Under a barbecue's drain hangs a cup for fat, which slides out sideways. This part carries the cup. Datum: the drain's axis, at the level of the fixing bosses' faces; y points the way the cup leaves; mm.

- Bosses: four, facing down, M4, at radius 250 on the diagonals. Each lies in a hollow leg, 34 wide inside at radius 262.
- Elsewhere the base leaves a radius of 174, except at the barbecue's front, the -x side: there the tap's wall, 60 wide, stands at x -157.
- Cup: well 112 wide and 22 deep, with a flat rim 14 wide all round. The rim rests at boss level, its inner end at y -62.
- Two dimples under the rim, 1.4 deep and 7 across, at x ±64.5, y 110, should hold the cup in place.
- The table is 29 below. The cup is pushed in from standing on it.
- Full cup: 8 N.
- About 1 l/s of air must rise to the burner.
- 20,000 a year.

The loads are small and everything lies near one level, so this is a flat sheet: galvanised steel DX51D, 1.2 mm, blanked and bent. Four ears, 24 mm wide, reach into the legs.

A slot 118 mm wide lets the cup's well pass with 3 mm on each side, and its rim rests on 11 mm of sheet at either edge. Notches 8 mm long catch the dimples. At the inner end a tab, bent up, stops the rim at y -62.

A cup standing on the table has its rim at 22 mm, below this sheet. So two tongues at the mouth are bent down 25 degrees. Their tips stand about 19 mm above the table, under the rim, and lift the cup as it is pushed in.

Fourteen slots of 56 × 8 mm give about 6,100 mm² for air, which then rises at only 0.16 m/s.

The part in CadQuery (millimetres):

```python
"""Carrier."""

from math import cos, radians, sin, sqrt, tan
import cadquery as cq

BEND_R = 2
CARRIER_T = 1.2
CARRIER_X = 150
CARRIER_Y = 126
CARRIER_SIDE = 45
EAR_R, EAR_W, GAP_HALF, TAB_H, TAB_W = 250, 24, 59, 9, 40
RAMP_W, RAMP_L, RAMP_ANGLE = 16, 24, 25  # the ramps pick the cup's rim up from the table
AIR_SLOT_X, AIR_SLOT_L, AIR_SLOT_W, AIR_SLOT_PITCH, AIR_SLOTS = 108, 56, 8, 20, 7
CUP_Y = 47
CUP_L = 190
CUP_RIM = 14
CATCH_X = 64.5
CATCH_Y = 110
CATCH_NOTCH = 8
STOP_Y = CUP_Y - CUP_L / 2 - CUP_RIM
SCREWS = {4: (8, 3.1, 0.7, 4.5), 5: (9.5, 3.7, 0.8, 5.5)}


def slope(angle):
    return tan(radians(angle))


def spoke(r, angle):
    return cq.Vector(r * cos(radians(angle)), r * sin(radians(angle)))


def rounded_outline(corners):
    """A face from (x, y, radius) corners."""
    points = [c[:2] for c in corners]
    outline = cq.Sketch().polygon(points + points[:1])
    for x, y, r in corners:
        if r:
            outline = outline.reset().vertices(cq.selectors.NearestToPointSelector((x, y, 0))).fillet(r)
    return outline.reset()


GAP_Y = STOP_Y - BEND_R - CARRIER_T  # where the stop's bend begins


def carrier_side():
    """(x, y, radius) corners of the carrier's right side, with an ear into each leg and the notch for the cup."""
    waist, tip = EAR_W / sqrt(2), spoke(EAR_R + EAR_W / 2, 45)
    rear = [(CARRIER_X, CARRIER_SIDE, 60), (CARRIER_Y, CARRIER_Y - waist, 10), (tip.x + waist / 2, tip.y - waist / 2, 10),
            (tip.x - waist / 2, tip.y + waist / 2, 10), (CARRIER_Y - waist, CARRIER_Y, 10)]
    near, far, deep = CATCH_Y - CATCH_NOTCH / 2, CATCH_Y + CATCH_NOTCH / 2, CATCH_X + CATCH_NOTCH
    notch = [(GAP_HALF, far, 1), (deep, far, 2), (deep, near, 2), (GAP_HALF, near, 1)]
    return [(x, -y, r) for x, y, r in rear[::-1]] + rear + [(GAP_HALF, CARRIER_Y, 0), *notch, (GAP_HALF, GAP_Y, 2)]


def both_sides(corners):
    return corners + [(-x, y, r) for x, y, r in corners[::-1]]


t = CARRIER_T
ramp_flat = RAMP_L - (BEND_R + t / 2) * slope(RAMP_ANGLE / 2)  # beyond the bend
ramp_bend = cq.Vector(CARRIER_Y, -t - BEND_R) + spoke(BEND_R + t, 90 - RAMP_ANGLE)
ramp = (
    cq.Workplane("YZ")
    .moveTo(CARRIER_Y - 1, 0)
    .lineTo(CARRIER_Y, 0)
    .tangentArcPoint(ramp_bend, relative=False)
    .polarLine(ramp_flat, -RAMP_ANGLE)
    .polarLine(t, -RAMP_ANGLE - 90)
    .polarLine(ramp_flat, 180 - RAMP_ANGLE)
    .tangentArcPoint((CARRIER_Y, -t), relative=False)
    .lineTo(CARRIER_Y - 1, -t)
    .close()
    .extrude(RAMP_W / 2, both=True)
)
tab = (
    cq.Workplane("YZ")
    .moveTo(GAP_Y - 1, -t)
    .lineTo(GAP_Y, -t)
    .tangentArcPoint((STOP_Y, BEND_R), relative=False)
    .lineTo(STOP_Y, TAB_H - t)
    .lineTo(STOP_Y - t, TAB_H - t)
    .lineTo(STOP_Y - t, BEND_R)
    .tangentArcPoint((GAP_Y, 0), relative=False)
    .lineTo(GAP_Y - 1, 0)
    .close()
    .extrude(TAB_W / 2, both=True)
)
carrier = (
    cq.Workplane("XY")
    .placeSketch(rounded_outline(both_sides(carrier_side())))
    .extrude(-t)
    .rarray(2 * AIR_SLOT_X, AIR_SLOT_PITCH, 2, AIR_SLOTS)  # secondary air
    .slot2D(AIR_SLOT_L, AIR_SLOT_W)
    .cutThruAll()
    .polarArray(EAR_R, 45, 360, 4)
    .hole(SCREWS[4][3])
)
for side in (-1, 1):
    carrier = carrier.union(ramp.translate((side * (GAP_HALF + RAMP_W / 2), 0, 0)))
carrier = carrier.union(tab)  # the cup's stop

result = carrier
```
